Two of these arms join a vehicle's axle beam to its chassis, which rises as they turn 10.5 degrees down. Seen from the side, with y forward from the wheel axis and z up from the floor, the arm holds a 38 mm bronze bush at y -455, z 300, which needs grease. It also holds the 120 x 60 mm steel beam, a box section with 16 mm corner radii, whose underside is at z 277. A steering rod with 34 mm end stops crosses below at y -105, z 259. Two proximity switches on the chassis watch the arm: at y -120, z 380 its upper edge must stand when the chassis is down, and at y -270, z 372 it must just clear the switch at full lift. Between chassis and wheels there is room from 242 to 300 mm off the middle. At the pivot each arm takes 29 kN along its length and 7 kN across. 360 are built a year.

A flat profile can do all of this, so the arm is laser-cut from 20 mm S355 plate. Its shallowest stretch, about 90 mm high behind the beam, sees roughly 130 MPa from bending and thrust together.

The front end closes round the beam as a hoop with 17 mm of metal ahead and below and 1.2 mm of play, so it can be threaded on and welded all round. Behind the hoop the belly rises to clear the rod's end stops by about 7 mm.

The upper edge doubles as the switch cam. It lies at z 380 over the lower switch, and a hump at z 405 leaves the upper one at full lift.

The bush's bore is finished before welding, while the arm can still be held flat by two 8 mm holes near mid-height. A 6 mm hole from the rear edge brings grease to the bush.

The model, in FreeCAD:

```python
"""Swing arm, drawn flat: x runs forward from the wheel axis, y up from the floor, and z through the plate."""

import math
import FreeCAD as App
import Part
from FreeCAD import Vector

WHEEL_D = 250
LIFT_STROKE = 80
PIVOT_Y = -455
PIVOT_Z = 300
ARM_BACK = 380  # top of the swing arm, whose edge trips the lower limit switch
LIMIT_SWITCHES = ((-270, 372), (-120, ARM_BACK))  # upper and lower
BEAM = (120, 60, 8)
BEAM_LOW = 277
ARM_T = 20
BUSH_D = 38
JIG_HOLES = ((-360, 325), (-130, 335))  # hold an arm for boring, and then take a screw
ARM_END, HOOP_W, HOOP_PLAY = 42, 17, 1.2  # the arm closes round the beam and is welded all round it
FORK_T = 10
FORK_TOP = 264
RACK_Y = -105
RACK_Z = FORK_TOP - FORK_T / 2


def outline(*corners):
    """A closed outline through rounded corners (x, y, radius)."""
    points = [Vector(x, y, 0) for x, y, radius in corners]
    arcs = []
    for i, (x, y, radius) in enumerate(corners):
        corner = points[i]
        back = (points[i - 1] - corner).normalize()
        ahead = (points[(i + 1) % len(points)] - corner).normalize()
        inward = (back + ahead).normalize()
        half = back.getAngle(ahead) / 2
        setback = radius / math.tan(half)
        arcs.append((corner + back * setback,
                     corner + inward * (radius / math.sin(half) - radius),
                     corner + ahead * setback))
    edges = []
    for i, (start, middle, end) in enumerate(arcs):
        edges.append(Part.Arc(start, middle, end).toShape())
        edges.append(Part.LineSegment(end, arcs[(i + 1) % len(arcs)][0]).toShape())
    return Part.Face(Part.Wire(edges))


HOOP = (BEAM[0] + HOOP_PLAY) / 2 + HOOP_W


def beam_window(way):
    """The opening that the axle beam is threaded through; its play lies above the beam (1) or below it (-1)."""
    x = (BEAM[0] + HOOP_PLAY) / 2
    y = BEAM_LOW + (BEAM[1] + way * HOOP_PLAY) / 2
    h = (BEAM[1] + HOOP_PLAY) / 2
    r = 2 * BEAM[2] - 2
    return outline((-x, y - h, r), (x, y - h, r), (x, y + h, r), (-x, y + h, r))


def swing_angle(lift):
    """How far the swing frame turns down to lift the chassis so far."""
    forward, down = -PIVOT_Y, PIVOT_Z - WHEEL_D / 2
    return math.degrees(math.asin((down + lift) / math.hypot(forward, down)) - math.atan2(down, forward))


def swung(lift):
    turn = App.Rotation(Vector(1, 0, 0), -swing_angle(lift))
    return App.Placement(Vector(0, 0, 0), turn, Vector(0, PIVOT_Y, PIVOT_Z))


rear, top, low, belly = PIVOT_Y - ARM_END, BEAM_LOW + BEAM[1], BEAM_LOW - HOOP_PLAY - HOOP_W, RACK_Z + 24  # the belly clears the steering rod
_, y, z = (round(v) for v in swung(LIFT_STROKE).inverse().multVec(Vector(0, *LIMIT_SWITCHES[0])))  # this edge leaves the upper limit switch at full stroke

arm = outline((rear, PIVOT_Z - ARM_END, 30), (rear, PIVOT_Z + 38, 30), (y - 25, z, 20), (y + 30, z, 20), (-200, ARM_BACK, 40), (-BEAM[0] / 2, ARM_BACK, 40),
              (HOOP, top + 24, 24), (HOOP, low, 28), (-68, low, 15), (RACK_Y + 13, belly, 55), (-200, belly + 9, 200)).extrude(Vector(0, 0, ARM_T))

cuts = [beam_window(-1).extrude(Vector(0, 0, ARM_T)),
        Part.makeCylinder(BUSH_D / 2, ARM_T, Vector(PIVOT_Y, PIVOT_Z, 0))]
cuts += [Part.makeCylinder(4, ARM_T, Vector(hole_x, hole_y, 0)) for hole_x, hole_y in JIG_HOLES]
cuts.append(Part.makeCylinder(3, ARM_END, Vector(rear, PIVOT_Z, ARM_T / 2), Vector(1, 0, 0)))  # for the grease nipple

for tool in cuts:
    arm = arm.cut(tool)

result = arm
Part.show(result)
```
